A label-reading camera has to sit low in the front of a drone's foam hull. From the drone's axis and the hull's underside, the camera, a 29 mm cube-like body, starts 232 mm forward with its base 8 mm up and has two M3 threads below, 249 mm forward and 10 mm to each side; its lens, 31 mm across, starts at 262 mm on the same axis and so hangs 1 mm lower than the body. A metal finger, 12 mm wide, runs under the hull with M3 screws coming up at 202 and 222 mm; the room is 44 mm wide from 241 to 245 mm, opening to 118 mm beyond, and further back only two foam walls of 129 mm radius, centred 135 mm forward and 135 mm aside, bound it; the tray is glued to them. Camera and lens weigh 91 g and see 3 g, a cable plugs into the back, and 30 are needed a year.

The tray reaches from the finger's screws out to the camera, so it is a short cantilever. At 3 g, 2.7 N acts about 56 mm beyond its tail. Two rails, 4.5 x 6 mm each, carry that at under 3 MPa, which suits nylon. It is printed in PA12 powder, since its tail follows two curved walls and is hollow.

The tail fills the wedge between the walls from 192 to 212 mm, with a 1.6 mm skin open below. A spine 8 mm wide holds brass inserts for the finger's two screws.

The camera rests on a 3 mm seat between the rails, from 240 to 262 mm. The seat stops where the lens begins, and the rails stand 34 mm apart, so the lens hangs between them. Behind the seat the floor is open on both sides of the spine.

At the front, wings 104 mm wide and 4 mm thick spread across the wider opening.

The model, in FreeCAD:

```python
"""Camera tray. Its tail lies between the two front wells; origin on the hull's underside, on the drone's axis."""

import FreeCAD as App
import Part
from FreeCAD import Vector

HULL_W = 570
ROTOR_XY, WELL_D = 135, 250
NICHE_W = 44
GLUE_GAP = 0.1
SKIN = 4  # the foam wall round each rotor's well
WELLS = [(ROTOR_XY, ROTOR_XY), (ROTOR_XY, -ROTOR_XY), (-ROTOR_XY, -ROTOR_XY), (-ROTOR_XY, ROTOR_XY)]
FACE = HULL_W / 2
M3_CLEAR = 3.4
M3_INSERT = 4
CAMERA_L = 30
CAMERA_Y = 232
LENS_D = 31
TRAY_W, TRAY_T, TRAY_H, TRAY_PIP_X = 104, 3, 8, 47
WING_L, WING_T, RAIL_H = 12, 4, 6
TRAY_TAIL, TRAY_WALL, TRAY_SCREWS_Y, CAMERA_SCREW = (192, 212), 1.6, (202, 222), (10, 249)


def pair(x, y):
    return [(x, y), (-x, y)]


def forward(width, length, height, y, top):
    """A box centred on the drone's axis, from y forward and from top down."""
    return Part.makeBox(width, length, height, Vector(-width / 2, y, top - height))


def tail(wall, height):
    """The tail's block between the wells, set in by wall."""
    block = forward(TRAY_W, TRAY_TAIL[1] - TRAY_TAIL[0] - 2 * wall, height, TRAY_TAIL[0] + wall, height)
    radius = WELL_D / 2 + SKIN + GLUE_GAP + wall
    return block.cut([Part.makeCylinder(radius, height, Vector(x, y, 0)) for x, y in WELLS])


width, lens_y, front = NICHE_W - 1, CAMERA_Y + CAMERA_L, FACE + 1

tray = tail(0, TRAY_H).cut(tail(TRAY_WALL, TRAY_H - TRAY_WALL))
tray = tray.multiFuse([
    forward(width, front - TRAY_TAIL[1], RAIL_H, TRAY_TAIL[1], TRAY_H),
    forward(TRAY_W, WING_L, WING_T, front - WING_L, TRAY_H),
]).removeSplitter()

for y, length, top in ((TRAY_TAIL[1], front, TRAY_H - TRAY_T), (TRAY_TAIL[1], CAMERA_Y + 8 - TRAY_TAIL[1], TRAY_H), (lens_y, front, TRAY_H)):
    # two rails remain, and the camera's seat between them
    tray = tray.cut(forward(LENS_D + 3, length, TRAY_H, y, top))

spine = forward(2 * M3_INSERT, CAMERA_Y + 9 - TRAY_TAIL[0], TRAY_H, TRAY_TAIL[0], TRAY_H)
pips = [Part.makeCylinder(2, 3, Vector(x, y, TRAY_H)) for x, y in pair(TRAY_PIP_X, front - 5)]
tray = tray.multiFuse([spine] + pips).removeSplitter()

holes = [Part.makeCylinder(M3_INSERT / 2, TRAY_H + 2, Vector(0, y, -1)) for y in TRAY_SCREWS_Y]
holes += [Part.makeCylinder(M3_CLEAR / 2, TRAY_H + 2, Vector(x, y, -1)) for x, y in pair(*CAMERA_SCREW)]

result = tray.cut(holes).removeSplitter()
Part.show(result)
```
